Joining a tuning capacitor to the feedthrough of a plasma chamber, this conductor carries up to 14 A at 13.56 MHz and a few kilovolts. Its lower end lies on the shoulder of the capacitor's M6 terminal; the feedthrough's M6 end stands 95.8 mm straight above, and its contact face, a hexagon 19 mm across flats, lies 13.7 mm further to the rear. The grounded chamber wall and matching box end in the plane of the lower shoulder, where the box has an opening 40 mm wide round the terminal and upward from it; the feedthrough is held in ceramic that should not be strained by small errors between box and chamber, and 150 machines are built a year.

The strap should be short, wide and far from grounded metal. I cut it 20 mm wide from copper sheet, which covers nearly all of the feedthrough's contact face and leaves 10 mm on each side in the box's opening. Below the terminal the opening ends in a half circle of 20 mm radius, and the strap's square corners, 14.1 mm from the terminal's axis, come within 5.9 mm of it. At about 1 kV per mm between sharp edges in air, that still holds a few kilovolts.

The two contact faces are 13.7 mm apart in depth, so the strap needs a joggle. It sits low, 20 mm above the capacitor's terminal and still within the opening. Above it the strap runs 13.7 mm clear of the box's edge and the chamber wall.

The current runs in the outer 0.02 mm of the copper, so thickness adds nothing to conduction. Over about 110 mm between the bolts the resistance is some 2.5 milliohm, and 14² x 0.0025 = 0.5 W. At 0.5 mm the sheet can flex and take up small errors without loading the ceramic.

Both holes are 6.6 mm for M6, with 10 mm of copper beyond their centres.

The part in build123d (millimetres):

```python
"""RF strap."""

import math
from build123d import *

SHEET = 1.2  # the cabinet's steel sheet, not the strap's copper
BOTTOM = 13
BAY_D = 378
CLEAR = {2.5: 2.9, 3: 3.4, 3.5: 3.9, 4: 4.5, 5: 5.5, 6: 6.6}
AXIS_Z = 232
ROOM_D = 305
WALL = 5
FLANGE_T = 6
FLANGE_Y = BAY_D - SHEET  # front of the chamber's flange
ROOM_FRONT = FLANGE_Y - FLANGE_T
ROOM_BACK = ROOM_FRONT - ROOM_D
BACK_Y = ROOM_BACK - WALL
SPOT_DEPTH = 0.3
BACK_SEAT = BACK_Y + SPOT_DEPTH
BAR_LOW = -84
INSULATOR_T = 10
FEED_COLLAR = 4
FEED_Y = BACK_SEAT - INSULATOR_T - FEED_COLLAR  # the feedthrough's contact face, where the strap's upper end lies
MATCH_Z = BOTTOM + SHEET
CAP_Z = 38
STRAP_T, STRAP_W = 0.5, 20
PX = (1, 0, 0)
PY = (0, 1, 0)
PZ = (0, 0, 1)
CUT = Mode.SUBTRACT
ORIGIN = [(0, 0)]
STRAP_L = AXIS_Z + BAR_LOW - MATCH_Z - CAP_Z


def circles(d, spots=ORIGIN):
    with BuildSketch(mode=Mode.PRIVATE) as sketch:
        with Locations(*spots):
            Circle(d / 2)
    return sketch.sketch


def outline(*corners):
    """A polygon; a third number rounds that corner."""
    points = [c[:2] for c in corners]
    if sum(a[0] * b[1] - a[1] * b[0] for a, b in zip(points, points[1:] + points[:1])) < 0:
        points.reverse()
    with BuildSketch(mode=Mode.PRIVATE) as sketch:
        Polygon(*points, align=None)
        for u, v, radius in (c for c in corners if len(c) == 3):
            fillet(sketch.vertices().sort_by_distance((u, v, 0))[0], radius)
    return sketch.sketch


def folded(*path, t=SHEET, r=None):
    """Section of bent sheet. The path runs along the face that is outside at the first bend."""
    r = r or t
    points = [Vector(p) for p in path]
    ways = [(b - a).normalized() for a, b in zip(points, points[1:])]
    side = math.copysign(1, ways[0].cross(ways[1]).Z)
    normals = [Vector(-w.Y, w.X) * side for w in ways]
    near, far = [path[0]], [tuple(points[0] + normals[0] * t)[:2]]
    for k in range(1, len(points) - 1):
        outside = ways[k - 1].cross(ways[k]).Z * side > 0
        across = points[k] + (normals[k - 1] + normals[k]) * (t / (1 + normals[k - 1].dot(normals[k])))
        near.append((*path[k], r + t * outside))
        far.append((across.X, across.Y, r + t * (not outside)))
    return outline(*near, path[-1], tuple(points[-1] + normals[-1] * t)[:2], *far[::-1])


def prism(axis, a, b, sketch, mode=Mode.ADD):
    """Extrudes a sketch from a to b along an axis. It is drawn in y, z for X, in x, z for Y and in x, y for Z."""
    plane, way = {"X": (Plane.YZ.offset(min(a, b)), PX), "Y": (Plane.XZ.offset(-min(a, b)), PY), "Z": (Plane.XY.offset(min(a, b)), PZ)}[axis]
    extrude(plane * sketch, abs(b - a), dir=way, mode=mode)


def holes(axis, a, b, d, spots=ORIGIN):
    prism(axis, a, b, circles(d, spots), CUT)


step = FEED_Y - BACK_Y
with BuildPart() as strap:
    prism("X", -STRAP_W / 2, STRAP_W / 2, folded((0, -10), (0, 20), (step, 20), (step, STRAP_L + 10), t=STRAP_T, r=1))
    holes("Y", step - 1, 0, CLEAR[6], [(0, 0), (0, STRAP_L)])

result = strap.part
```
